- Job: the front end of a small servo motor. It bolts to the machine and carries the front shaft bearing.
- Datum: mounting face and shaft axis.
- Machine: pilot 50 h7 × 3 forward; four M4 screws on a 70 mm circle at 45°; 60 mm square.
- Bearing: 28 mm outside, 8 wide, from 1.4 to 9.4 mm behind the face. A wave washer, 21 × 27.6 mm, pushes it rearward with 110 N and needs a seat level with the face.
- Shaft: 12 mm, turning through the centre.
- Motor frame: starts 6.5 mm behind the face, bore 54 mm, sealed by a 51 × 1.5 O-ring.
- Four M3 socket screws at (16.5, 26.5) and its quarter turns; heads 5.5 × 3 must not stand proud.
- Load: 346 N radial at the bearing, 1.91 N m.
- Oil mist and splash, IP65 at the frame joint.
- 100,000 a year.

The bearing, pilot and frame must share one axis, while the rest only joins them. At 100,000 a year that suits a die casting in A380, turned front and back.

The 28 mm seat is closed by a 1.5 mm web with an 18.5 mm hole. The shaft clears it, and the washer, 21 mm inside, still rests on metal. Bearing pressure is 346 / (28 × 8) = 1.5 MPa.

Behind the pilot, cored pockets between the bearing boss and the spigot keep the casting from being one thick lump. Four ribs, about 2.5 mm thick at the open end, tie the boss to the spigot. The pockets have 3° of draft.

The spigot is 53.96 mm for the 54 mm bore. Its groove floor is 51.6 mm, so the O-ring has 1.2 mm of room and is squeezed 20 %.

The M3 heads sit 3.2 mm deep, 0.2 mm below the face, in 6 mm slots that run out to the side. The M4 holes are 4.5 mm.

The model, in FreeCAD:

```python
"""Flange."""

import math

import FreeCAD as App
import Part
from FreeCAD import Vector

FLANGE, FLANGE_R, FLANGE_BACK = 60, 5, -6.5
PILOT_D, PILOT_H, BOLT_CIRCLE, BOLT_HOLE, BOLT_CHAMFER = 50, 3, 70, 4.5, 0.4  # servo flange 60: pilot 50 h7, four holes on PCD 70
RECESS_D, RECESS_FLOOR, SHAFT_HOLE = 29.5, 1.5, 18.5
TIES = [(16.5, 26.5), (26.5, -16.5), (-16.5, -26.5), (-26.5, 16.5)]
TIE_SLOT = 6
TIE_SEAT = -3.2
LEAD_IN = 0.5
SPIGOT_PLAY = 0.04
CAST_DRAFT = 1.5
CORE_DRAFT = 3
CLEAR_M3 = 3.4
FRONT_BORE, FRONT_SPIGOT_END, FRONT_BOSS_D, FRONT_POCKET_D, FRONT_WEB, FLANGE_RIB = 54, -10.5, 34, 48, -1, 2.5
O_GROOVE_D = 51.6
O_GROOVE = (-7.3, -9.4)
FRONT_BEARING = (12, 17.1, 28, 8)


def oblong(w, h, z, r=0):
    """A centred rectangular wire at height z, with corner radius r."""
    x, y = w / 2 - r, h / 2 - r
    corners = [Vector(x, y, z), Vector(-x, y, z), Vector(-x, -y, z), Vector(x, -y, z)]
    if not r:
        return Part.makePolygon(corners + corners[:1])
    arcs = [Part.ArcOfCircle(Part.Circle(c, Vector(0, 0, 1), r), i * math.pi / 2, (i + 1) * math.pi / 2)
            for i, c in enumerate(corners)]
    edges = []
    for arc, following in zip(arcs, arcs[1:] + arcs[:1]):
        edges += [arc.toShape(), Part.makeLine(arc.EndPoint, following.StartPoint)]
    return Part.Wire(edges)


def pad(w, h, z0, z1, draft, r=0):
    """A block from z0 to z1 that narrows on the way."""
    inset = abs(z1 - z0) * tan(draft)
    end = oblong(w - 2 * inset, h - 2 * inset, z1, r - inset if r else 0)
    return Part.makeLoft([oblong(w, h, z0, r), end], True, True)


def turned(profile):
    """Revolves (diameter, z) about z."""
    points = [Vector(d / 2, 0, z) for d, z in profile]
    face = Part.Face(Part.makePolygon(points + points[:1]))
    return face.revolve(Vector(0, 0, 0), Vector(0, 0, 1), 360)


def tan(angle):
    return math.tan(math.radians(angle))


def flange_pockets():
    """Cored between the bearing boss and the spigot, leaving four ribs."""
    mouth = FRONT_SPIGOT_END - 1
    lean = 2 * (FRONT_WEB - mouth) * tan(CORE_DRAFT)
    pockets = turned([(FRONT_BOSS_D, mouth), (FRONT_POCKET_D, mouth), (FRONT_POCKET_D - lean, FRONT_WEB), (FRONT_BOSS_D + lean, FRONT_WEB)])
    pockets = pockets.makeFillet(1.2, [e for e in pockets.Edges if e.BoundBox.ZMin > FRONT_WEB - 0.01])
    for w, h in ((FLANGE, FLANGE_RIB + 1), (FLANGE_RIB + 1, FLANGE)):
        pockets = pockets.cut(pad(w, h, FRONT_WEB + 0.5, mouth - 0.5, CORE_DRAFT))
    return pockets


def flange_back_profile():
    spigot, seat = FRONT_BORE - SPIGOT_PLAY, FRONT_BEARING[2]
    return [(spigot, FLANGE_BACK), (spigot, O_GROOVE[0]), (O_GROOVE_D, O_GROOVE[0]), (O_GROOVE_D, O_GROOVE[1]), (spigot, O_GROOVE[1]),
            (spigot, FRONT_SPIGOT_END + LEAD_IN), (spigot - 2 * LEAD_IN, FRONT_SPIGOT_END),
            (seat + 2 * LEAD_IN, FRONT_SPIGOT_END), (seat, FRONT_SPIGOT_END + LEAD_IN), (seat, 0)]


def tie_slot(x, y, angle):
    """A slot with its round end at (x, y), open towards the angle."""
    r = TIE_SLOT / 2
    arc = Part.Arc(Vector(0, r, 0), Vector(-r, 0, 0), Vector(0, -r, 0)).toShape()
    sides = Part.makePolygon([Vector(0, -r, 0), Vector(FLANGE, -r, 0), Vector(FLANGE, r, 0), Vector(0, r, 0)])
    solid = Part.Face(Part.Wire([arc] + sides.Edges)).extrude(Vector(0, 0, -TIE_SEAT))
    solid.Placement = App.Placement(Vector(x, y, TIE_SEAT), App.Rotation(Vector(0, 0, 1), angle))
    return solid


flange = pad(FLANGE, FLANGE, FLANGE_BACK, 0, CAST_DRAFT, FLANGE_R)
flange = flange.cut(Part.makeCylinder((PILOT_D - 4) / 2, -FLANGE_BACK, Vector(0, 0, FLANGE_BACK)))
flange = flange.fuse(turned([
    (SHAFT_HOLE, 0), (SHAFT_HOLE, RECESS_FLOOR), (RECESS_D, RECESS_FLOOR), (RECESS_D, PILOT_H), (PILOT_D - 2 * LEAD_IN, PILOT_H),
    (PILOT_D, PILOT_H - LEAD_IN), (PILOT_D, FLANGE_BACK), *flange_back_profile()])).removeSplitter()
flange = flange.cut(flange_pockets())
for angle in (45, 135, 225, 315):
    x = BOLT_CIRCLE / 2 * math.cos(math.radians(angle))
    y = BOLT_CIRCLE / 2 * math.sin(math.radians(angle))
    flange = flange.cut(Part.makeCylinder(BOLT_HOLE / 2, -FLANGE_BACK + 2, Vector(x, y, FLANGE_BACK - 1)))
    flange = flange.cut(Part.makeCone(BOLT_HOLE / 2, BOLT_HOLE / 2 + BOLT_CHAMFER, BOLT_CHAMFER, Vector(x, y, -BOLT_CHAMFER)))
for x, y in TIES:  # the heads lie in slots that run out to the nearest side
    flange = flange.cut(Part.makeCylinder(CLEAR_M3 / 2, -FLANGE_BACK + 2, Vector(x, y, FLANGE_BACK - 1)))
    if abs(x) > abs(y):
        angle = 0 if x > 0 else 180
    else:
        angle = 90 if y > 0 else 270
    flange = flange.cut(tie_slot(x, y, angle))

result = flange.removeSplitter()
Part.show(result)
```
